The works of a plasma cleaner slide forward out of their cabinet on this part, which is also their common earth. Heights are from the bench, depths from the cabinet's front edge, sides from the middle.
- Cabinet: 251.6 mm between sides, but only 225.6 between the upright strips behind the front panel, which the works must pass; floor at 11.2. Foot nuts, 8 across with screws up to 15.2, stand 100 to each side, 30 and 173 deep. The floor's rear lip faces forward at 198.9 and has a hole for an M3 screw in the middle, 17.5 high.
- Front panel: back at 14.7. Through it, 36 high: M12 toggle switches, 87 left and 48 right; lamps, 12 across, 48 left and 87 right. Four M4 studs on its back, 67.5 to each side, 22 and 50 high, hold it to this part.
- Carried at 62 high: transformer, 1.5 kg, 163 deep, 65 right; glass vessel with coil, 1 kg, on feet 27.5 and 122.5 deep, 22.5 left; oscillator board, 82 x 70.
- Beneath: supply board, 76 x 66, and mains wiring, whose warm air must escape sideways.
- Rear, 39 high: inlet, 40 x 26, 76 left; outlet, 22 square, 54 right.
- Interlock switch on top: adjustable 3 mm in depth.
- 400 a year.

One sheet has to be tray, slide and earth. Aluminium 5052-H32 of 2 mm is light, bends without cracking and, left bare, gives the earth studs clean contact. Laser cutting makes all its openings before four bends.

The deck folds down into an apron at each end and a skirt on each side. The skirts stand on the floor as runners, 220 mm apart outside, and carry the load down along both edges. Their inner faces pass 4 mm outside the foot nuts, and their lower corners have a 4 mm radius so that they ride in over the floor's edge.

The aprons end 1.5 mm above the floor, so only the runners slide. The rear apron must still cross the foot screws, so its lower corners are notched up to 17.2 mm, 2 mm above them.

Each skirt has two 66 x 26 mm windows for the air from below. Slots under the interlock switch give its 3 mm of setting.

The model, in FreeCAD:

```python
"""Chassis. A deck with two aprons, and two skirts on which it slides."""

import FreeCAD as App
import Part
from FreeCAD import Vector

CLEAR = {2.5: 2.9, 3: 3.4, 4: 4.5}
CLINCH = {2.5: (4.2, 6.3, 1.5), 3: (4.2, 6.3, 1.5), 4: (5.4, 7.9, 2)}  # hole, body, high
STUD_FLANGE = (5.5, 1)
DEPTH = 203
CASE_T = 1.2
FOOT_H = 10
FLOOR_Z = FOOT_H + CASE_T
LAP_GAP = 0.2
WALL_X = DEPTH - 2 * CASE_T - LAP_GAP  # inside of the rear wall
LIP_SCREW_Z = 17.5
STRIKER_REACH = 14
PANEL_X = 12.7
PANEL_T = 2
PANEL_BACK = PANEL_X + PANEL_T
ROW_Z, ROW_OUTER, ROW_INNER = 36, 87, 48
TOGGLES = [(ROW_OUTER, ROW_Z), (-ROW_INNER, ROW_Z)]  # power, pump
LAMPS = [(ROW_INNER, ROW_Z), (-ROW_OUTER, ROW_Z)]  # mains, RF
LEVEL_AT = (-ROW_OUTER, 118.5)
AXIS_Y = 22.5
CHASSIS_W, CHASSIS_T = 220, 2
DECK_Z = 62
RUNNER_H, RUNNER_R, SKIRT_WINDOW, SKIRT_WEB = 10, 4, (66, 26), 12
REAR_X = WALL_X - 1.5  # the rear apron lies against the floor's lip
APRON_Z, APRON_NOTCH = FLOOR_Z + 1.5, (17, 6)  # the aprons pass over the floor's edge and the feet's nuts
APRON_STUDS = [(s * (ROW_OUTER + ROW_INNER) / 2, z) for s in (-1, 1) for z in (22, 50)]  # they hold the panel to the chassis
REAR_ROW_Z = 39
INLET_AT = (76, REAR_ROW_Z)
OUTLET_AT = (-54, REAR_ROW_Z)
REAR_EARTH_AT = (-100, REAR_ROW_Z)
DECK_EARTH_AT = (146, 99)
PANEL_BOND_AT = (60, 99)
COVER_BOND_AT = (160, 99)
CORE_AT = (163, -65)  # the transformer
DECK_GROMMETS = {"primary": (183, CORE_AT[1]), "secondary": (140, CORE_AT[1]), "lamp": (30, -68), "level": (30, LEVEL_AT[0]), "HT": (73, -19), "interlock": (145, 47)}
GROMMET_HOLE = 12
CLIP_REACH = 11
CLIPS = {"left clip": (134, 32), "right clip": (134, -13)}  # on the pump's feed
CLIP_SCREWS = [(x + CLIP_REACH, y) for x, y in CLIPS.values()]
MOUNT_HOLE = 4.8
UNDER_TIES = {"trunk": (129, 70, -45), "pump": (102, -ROW_INNER, 0), "fuse": (166, 44, 0), "primary": (173, -34, 90),  # x, y and the way of the wires
              "rear taps": (108, -80, 0), "front taps": (56, LEVEL_AT[0], 0), "start": (153, -32, 90), "common": (162, -45, 90), "lamp": (52, -70, 0)}
DECK_TIES = {"right grid": (57, 8, 90), "left grid": (57, 38, 90)}  # on top of the deck
COIL_R = 47
COIL_PITCH = 7.5
COIL_TURNS = 9.5
SUPPORT_X = (27.5, 122.5)
SUPPORT_SCREW_Y = 18
SUPPORT_SCREWS = [(x, AXIS_Y + s * SUPPORT_SCREW_Y) for x in SUPPORT_X for s in (-1, 1)]
COMB_X = sum(SUPPORT_X) / 2
COIL_L = COIL_PITCH * COIL_TURNS
COIL_X = COMB_X - COIL_PITCH / 4 - COIL_L / 2
LUG_REACH = 10
POSTS = [(COIL_X + LUG_REACH, AXIS_Y + COIL_R), (COIL_X + COIL_L - LUG_REACH, AXIS_Y - COIL_R)]  # grid end, anode end
LIMB = 14
STACK = 28
FRAME_SCREW = 12
FRAME_SCREWS = [(CORE_AT[0] + a * (STACK / 2 + FRAME_SCREW), CORE_AT[1] + b * 2.5 * LIMB) for a in (-1, 1) for b in (-1, 1)]
BOARD_INSET = 5
OSC_AT, OSC_SIZE = (83, -69), (82, 70)
SUPPLY_AT, SUPPLY_SIZE = (90, 23), (76, 66)
BRIDGE_AT = (158, 8)
TOGGLE_D = 12
LAMP_HOLE = 12
INLET_BODY = (40, 26, 42)
INLET_SCREW_Y = 25.5
OUTLET_BODY = (22, 22, 20)
TERMINAL_AT = (97, 79)
TERMINAL_PITCH = 8
TERMINAL_POLES = ["N switched", "L switched", "N", "L"]
TERMINAL_L = len(TERMINAL_POLES) * TERMINAL_PITCH + 1
TERMINAL_EAR = 8
TERMINAL_SCREWS = [(TERMINAL_AT[0], TERMINAL_AT[1] + s * (TERMINAL_L + TERMINAL_EAR) / 2) for s in (-1, 1)]
MICRO_HOLES = [(-11.1, 5.15), (11.1, -5.15)]
MICRO_PRESSED = 8.9
MICRO_SETTING = 3
INTERLOCK_AT = (WALL_X - STRIKER_REACH - MICRO_PRESSED, 72)
INTERLOCK_SCREWS = [(INTERLOCK_AT[0] + v, INTERLOCK_AT[1] - u) for u, v in MICRO_HOLES]
FUSE_AT = (181, 6)
FUSE_PEG = 8
FUSE_PEG_D = 2.5
X, Y = Vector(1, 0, 0), Vector(0, 1, 0)


def box(low, high):
    """A box between two opposite corners."""
    size = high - low
    return Part.makeBox(size.x, size.y, size.z, low)


def edges_along(shape, axis):
    return [e for e in shape.Edges if isinstance(e.Curve, Part.Line) and abs(e.Curve.Direction.dot(axis)) > 0.99]


def rounded_box(size, centre, axis, radius):
    """A box about its centre, with the edges along the axis rounded."""
    half = Vector(*size) * 0.5
    block = box(centre - half, centre + half)
    return block.makeFillet(radius, edges_along(block, axis))


def folded(t, low, high, axis):
    """A sheet of thickness t between these corners, bent down square at both sides of its top, with the bends along the axis."""
    side = (Vector(1, 1, 0) - axis) * t
    sheet = box(low, high).cut(box(low + side, high - side - Vector(0, 0, t)))
    for z, radius in ((high.z, 2 * t), (high.z - t, t)):
        sheet = sheet.makeFillet(radius, [e for e in edges_along(sheet, axis) if abs(e.CenterOfMass.z - z) < 0.01])
    return sheet


def slot(x, y, z, length, d, height):
    """An upright slot along x, with this length between the centres of its ends."""
    a, b, r = x - length / 2, x + length / 2, d / 2
    outline = Part.Wire([
        Part.LineSegment(Vector(a, y - r, z), Vector(b, y - r, z)).toShape(),
        Part.Arc(Vector(b, y - r, z), Vector(b + r, y, z), Vector(b, y + r, z)).toShape(),
        Part.LineSegment(Vector(b, y + r, z), Vector(a, y + r, z)).toShape(),
        Part.Arc(Vector(a, y + r, z), Vector(a - r, y, z), Vector(a, y - r, z)).toShape(),
    ])
    return Part.Face(outline).extrude(Vector(0, 0, height))


def board_holes(size, at=(0, 0)):
    return [(at[0] + a * (size[0] / 2 - BOARD_INSET), at[1] + b * (size[1] / 2 - BOARD_INSET)) for a in (-1, 1) for b in (-1, 1)]


t = CHASSIS_T
start, end = PANEL_BACK + 4 * t, REAR_X - 4 * t
aprons = folded(t, Vector(PANEL_BACK, -CHASSIS_W / 2, APRON_Z), Vector(REAR_X, CHASSIS_W / 2, DECK_Z), Y)
aprons = aprons.cut([box(Vector(start - t, s * CHASSIS_W / 2 - 3 * t, DECK_Z - t),
                         Vector(end + t, s * CHASSIS_W / 2 + 3 * t, DECK_Z)) for s in (-1, 1)])  # bend reliefs
skirts = folded(t, Vector(start, -CHASSIS_W / 2, FLOOR_Z), Vector(end, CHASSIS_W / 2, DECK_Z), X)
skirts = skirts.makeFillet(RUNNER_R, [e for e in edges_along(skirts, Y) if abs(e.CenterOfMass.z - FLOOR_Z) < 0.01])
chassis = aprons.fuse(skirts).removeSplitter()

# windows for the air from under the deck
chassis = chassis.cut([rounded_box((SKIRT_WINDOW[0], CHASSIS_W, SKIRT_WINDOW[1]),
                                   Vector((start + end) / 2 + s * (SKIRT_WINDOW[0] + SKIRT_WEB) / 2, 0, FLOOR_Z + RUNNER_H + SKIRT_WINDOW[1] / 2),
                                   Y, RUNNER_R) for s in (-1, 1)])

# deck
holes = []
for spots, d in ((SUPPORT_SCREWS + FRAME_SCREWS + POSTS + [DECK_EARTH_AT, PANEL_BOND_AT, COVER_BOND_AT], CLEAR[4]), (CLIP_SCREWS + [BRIDGE_AT], CLINCH[4][0]), (DECK_GROMMETS.values(), GROMMET_HOLE),
                 (board_holes(OSC_SIZE, OSC_AT) + board_holes(SUPPLY_SIZE, SUPPLY_AT) + TERMINAL_SCREWS + [FUSE_AT], CLINCH[3][0]),
                 ([(FUSE_AT[0], FUSE_AT[1] - FUSE_PEG)], FUSE_PEG_D + 0.3), ([(x, y) for x, y, _ in [*UNDER_TIES.values(), *DECK_TIES.values()]], MOUNT_HOLE)):
    holes += [Part.makeCylinder(d / 2, t, Vector(x, y, DECK_Z - t)) for x, y in spots]
holes += [slot(x, y, DECK_Z - t, MICRO_SETTING, CLEAR[3], t) for x, y in INTERLOCK_SCREWS]  # the interlock is set to its striker
chassis = chassis.cut(holes)

# front apron
holes = [Part.makeCylinder(LAMP_HOLE / 2 + 2, t, Vector(PANEL_BACK, y, z), X) for y, z in LAMPS]
holes += [Part.makeCylinder(STUD_FLANGE[0] / 2 + 0.5, t, Vector(PANEL_BACK, y, z), X) for y, z in APRON_STUDS]
for y, z in TOGGLES:
    key = Part.makeBox(t, 1.6, 1.4, Vector(PANEL_BACK, y - 0.8, z + TOGGLE_D / 2 - 0.7))  # key in the bush's keyway
    holes.append(Part.makeCylinder(TOGGLE_D / 2 + 0.1, t, Vector(PANEL_BACK, y, z), X).cut(key))
chassis = chassis.cut(holes)

# rear apron
holes = [rounded_box((t, body[0] + gap, body[1] + gap), Vector(REAR_X - t / 2, *at), X, 1)
         for body, gap, at in ((INLET_BODY, 0.4, INLET_AT), (OUTLET_BODY, 0.3, OUTLET_AT))]
for (y, z), d in (((INLET_AT[0] - INLET_SCREW_Y, INLET_AT[1]), CLINCH[3][0]), ((INLET_AT[0] + INLET_SCREW_Y, INLET_AT[1]), CLINCH[3][0]),
                  (REAR_EARTH_AT, CLEAR[4]), ((0, LIP_SCREW_Z), CLINCH[3][0])):
    holes.append(Part.makeCylinder(d / 2, t, Vector(REAR_X - t, y, z), X))
for s in (-1, 1):
    holes.append(Part.makeBox(t, 2 * APRON_NOTCH[0], 2 * APRON_NOTCH[1],
                              Vector(REAR_X - t, s * CHASSIS_W / 2 - APRON_NOTCH[0], FLOOR_Z - APRON_NOTCH[1])))
chassis = chassis.cut(holes)

result = chassis.removeSplitter()
Part.show(result)
```
